- Job: hold a small robot's 6 V, 30 A battery so that it touches no metal and can be changed from the front.
- Pack: 86 wide, 17 high, 29 deep, 115 g. A fuse stands 8 mm high on it, from x = 15 to 35; wires leave beside it.
- Datum: x = 0 midplane, y backward from the hip axis, z from the waist.
- Aluminium deck at z = 45, front edge y = -24.8, tapped M2 at x ±21, y 15.
- Uprights of the frame behind, at x = ±38 to ±40, start at y = 11; above z = 67.3 they reach forward over the tray, to y = -12.5.
- A door closes the front. Its two hooks lie beyond x = ±37, with their bridges at z = 68.8 and their rear lips at y = -22.3.
- The pack's inlet, 8 mm high, lies on top with its mouth at x = -18, facing +x. Two M2 screws hold it from below at x -32 and -39, y -16.5.
- Five a year.

Insulation comes first, so the tray is a nylon sleeve and not folded sheet. Five a year can't pay for a mould; PA12 powder printing needs none, and the loose powder pours out of the open front.

Walls are 2 mm. The pack has 0.5 mm play at each end and above, and a 0.6 mm chamfer at the mouth leads it in. The back wall is its stop.

The roof is open from x = -18 to 37, so the fuse and wires slide in with the pack. What remains on the negative x side carries the inlet. Its screws are countersunk from inside, so the pack can't catch on them, and 5 mm holes in the floor let the key reach them before the tray goes on the deck.

Two ribs, 2 mm high, stand at the front of the roof for the door's hooks, with 0.3 mm play. Two ears behind the back wall take the deck screws, where a driver reaches them from above.

CAD program (build123d, mm):

```python
"""Battery tray. A nylon sleeve that keeps the pack off all metal. The pack slides in from the front, with its fuse and leads in the roof's opening."""

import math
from build123d import *

B = 2  # sheet of the aluminium frame that the tray stands on
S = 1.0  # sheet of the robot's covers; here it only helps to place the inlet
BEND_B = 2 * B
CLEAR = 2.4
SUNK_D = 4.5
FORK_GAP = 1.3  # between the hip's front and the frame
HIP_FRONT = -21.5
FRAME_FRONT = HIP_FRONT - FORK_GAP - B
DECK_Z = 45
BATTERY_L, BATTERY_D, BATTERY_H = 86, 17, 29  # five 2/3 A cells, which lie side by side over the flat of the deck
BAY_T, BAY_PLAY = 2, 0.5  # the printed battery tray and its door: their wall, and the play round the pack
BATTERY_FRONT, BATTERY_Z = FRAME_FRONT + BEND_B, DECK_Z + BAY_T
BAY_HALF, BAY_TOP = BATTERY_L / 2 + BAY_PLAY + BAY_T, BATTERY_Z + BATTERY_D + BAY_PLAY + BAY_T
BAY_Y = FRAME_FRONT + 0.2, BATTERY_FRONT + BATTERY_H + BAY_T
ROOF_X = -18
HOOK_X = 37
BAY_SCREWS = [(-21, 15), (21, 15)]
PACK_Y = -13.5
BOX_HALF = 53
PLATE_HALF = BOX_HALF - S
PLUG_W = 8
PLUG_Y = 53.5
PLUG_Z = (6, 22)
PLUG_X = PLATE_HALF - B - PLUG_W / 2
INLET_SCREWS = [(56.5, 36), (56.5, 43)]
X = Vector(1, 0, 0)
Z = Vector(0, 0, 1)
CUT = Mode.SUBTRACT


def sin(angle):
    return math.sin(math.radians(angle))


def cos(angle):
    return math.cos(math.radians(angle))


def front(y):
    """Sketches in (x, z); extrudes toward -y."""
    return Plane.XZ.offset(-y)


def level(z):
    """Sketches in (x, y); extrudes upward."""
    return Plane.XY.offset(z)


class Outline(BaseSketchObject):
    """A polygon of corners (u, v), or (u, v, radius) where they are rounded."""

    def __init__(self, corners, mode=Mode.ADD):
        points, edges, ends = [Vector(c[0], c[1]) for c in corners], [], []
        for k, (p, corner) in enumerate(zip(points, corners)):
            radius = corner[2] if len(corner) > 2 else 0
            a, b = (points[k - 1] - p).normalized(), (points[(k + 1) % len(points)] - p).normalized()
            half = a.get_angle(b) / 2
            back = radius * cos(half) / sin(half)
            ends.append((p + a * back, p + b * back))
            if radius:
                edges.append(Edge.make_three_point_arc(p + a * back, p + (a + b).normalized() * (radius / sin(half) - radius), p + b * back))
        edges += [Edge.make_line(ends[k - 1][1], end[0]) for k, end in enumerate(ends) if (end[0] - ends[k - 1][1]).length > 1e-6]
        face = Face(Wire(edges))
        super().__init__(face if face.normal_at().Z > 0 else -face, mode=mode)


def Patch(u0, u1, v0, v1, r=0, mode=Mode.ADD):
    Outline([(u0, v0, r), (u1, v0, r), (u1, v1, r), (u0, v1, r)], mode)


def Holes(points, d, mode=CUT):
    with Locations(*points):
        Circle(d / 2, mode=mode)


def pierce(plane, depth, points, d):
    with BuildSketch(plane) as holes:
        Holes(points, d, Mode.ADD)
    extrude(holes.sketch, amount=depth, mode=CUT)


def pack_inlet():
    """PLUG_X, PLUG_Y, PLUG_Z and INLET_SCREWS give the inlet with its mouth down; this lays it on the tray's roof, mouth toward +x."""
    return Plane(origin=(ROOF_X, PACK_Y, BAY_TOP + PLUG_W / 2), x_dir=-Z, z_dir=-X).location * Pos(-PLUG_X, -PLUG_Y, -PLUG_Z[1])


def roof_screws():
    return [tuple((pack_inlet() * Pos(PLUG_X, y, z)).position)[:2] for y, z in INLET_SCREWS]


inside, ceiling = BAY_HALF - BAY_T, BAY_TOP - BAY_T
with BuildPart() as tray:
    with BuildSketch(front(BAY_Y[1])):
        Patch(-BAY_HALF, BAY_HALF, DECK_Z, BAY_TOP, 1)
    extrude(amount=BAY_Y[1] - BAY_Y[0])
    with BuildSketch(front(BAY_Y[1] - BAY_T)):
        Patch(-inside, inside, BATTERY_Z, ceiling, 4)
        Patch(ROOF_X, HOOK_X, ceiling - 1, BAY_TOP + 1)
    extrude(amount=BAY_Y[1] - BAY_Y[0], mode=CUT)
    mouth = tray.faces().sort_by(Axis.Y)[0].edges()
    chamfer([e for e in mouth if abs(e.center().X) < inside + 0.1 and DECK_Z + 1 < e.center().Z < ceiling + 0.1], 0.6)
    with BuildSketch(level(BAY_TOP)):  # ribs for the door's hooks
        for s in (1, -1):
            Patch(s * HOOK_X, s * (BAY_HALF - 1), BAY_Y[0], BAY_Y[0] + BAY_T)
    extrude(amount=BAY_T)
    with BuildSketch(level(DECK_Z)):  # ears for the screws into the deck
        for x, y in BAY_SCREWS:
            Outline([(x - 6, BAY_Y[1]), (x + 6, BAY_Y[1]), (x + 4, y + 4, 3), (x - 4, y + 4, 3)])
        Holes(BAY_SCREWS, CLEAR)
    extrude(amount=BAY_T)
    with Locations(Plane(origin=(0, 0, ceiling), x_dir=X, z_dir=-Z)), Locations(*[(x, -y) for x, y in roof_screws()]):
        CounterSinkHole(CLEAR / 2, SUNK_D / 2 + 0.05, BAY_T + 0.5, 90)
    pierce(level(DECK_Z), BAY_T + 4, roof_screws(), 5)  # for the inlet's screws and their key

result = tray.part
```
